Three sonar staves must look out sideways in line, along each flank of an undersea vehicle's after body. Design the member that carries them. Two per vehicle make six a year.

With y = 0 at the middle of the first frame, frames stand at y = 0, 930 and 1,510. Each has a flat seat 649 from the hull's axis and two M12 threads, 28 above and below the centreline. The skin outside has an inner radius of 690.

A stave is 360 long, 80 wide and 28 thick, and weighs 2.2 kg. Their centres are at y = 255, 685 and 1,150. Each is held by two M6 screws, 150 either side of its centre. Thin cables link them end to end. The crane can double their weight. Other members carry the stern, so this one has only the staves to hold, and it has to shield their edges while the skin is off.

The staves need a straight, flat bed and guarded edges. A channel gives both from one bar: 101.6 mm wide, 38.1 mm high, with 6.35 mm walls, in 6061-T6. It lies with its open side outward and is sawn to 1,550 mm, 20 mm past the end screws.

Inside it is 88.9 mm wide, so an 80 mm stave has 4.4 mm on each side. The stave's face lies 3.7 mm below the channel's edges, which take any knock. Those edges reach radius 689, just inside the skin. The link cables run in the same trough.

Six 13.5 mm holes, in pairs, match the frames' threads. Six M6 threads go straight through the web, at ±150 mm from each stave's centre. A web of 6.35 mm gives about one diameter of thread. That is enough, as a stave at 2 g weighs only 43 N. Cutting to length and drilling in a jig is all the work there is.

CAD program (FreeCAD, mm):

```python
"""Aft flank rail.

y runs aft from the vehicle's nose, so the first frame's middle is at y = 3490. z points outward from the frames' seats, which are at z = 0.
"""

import FreeCAD as App
import Part
from FreeCAD import Vector

F4, F5, F6 = 3490, 4420, 5000  # middles of the frames
RAIL_W, RAIL_H, WEB, RAIL_SCREW, RAIL_END = 101.6, 38.1, 6.35, 28, 20
STAVE_L, STAVE_Y = 360, (3745, 4175, 4640)
CLEAR = {12: 13.5}


def drill(x, y, d):
    return Part.makeCylinder(d / 2, WEB + 2, Vector(x, y, -1))


def flank_holes(*rows):
    """Rows of screws, and threads for the staves that lie between them."""
    return ([drill(x, y, CLEAR[12]) for y in rows for x in (-RAIL_SCREW, RAIL_SCREW)]
            + [drill(0, y + s * (STAVE_L / 2 - 30), 6) for y in STAVE_Y for s in (-1, 1)])


first, last = F4, F6
length = last - first + 2 * RAIL_END
bar = Part.makeBox(RAIL_W, length, RAIL_H, Vector(-RAIL_W / 2, first - RAIL_END, 0))
# a channel that holds the sonar staves
channel = Part.makeBox(RAIL_W - 2 * WEB, length + 2, RAIL_H, Vector(-RAIL_W / 2 + WEB, first - RAIL_END - 1, WEB))
bar = bar.cut(channel)

result = bar.cut(flank_holes(F4, F5, F6))
Part.show(result)
```
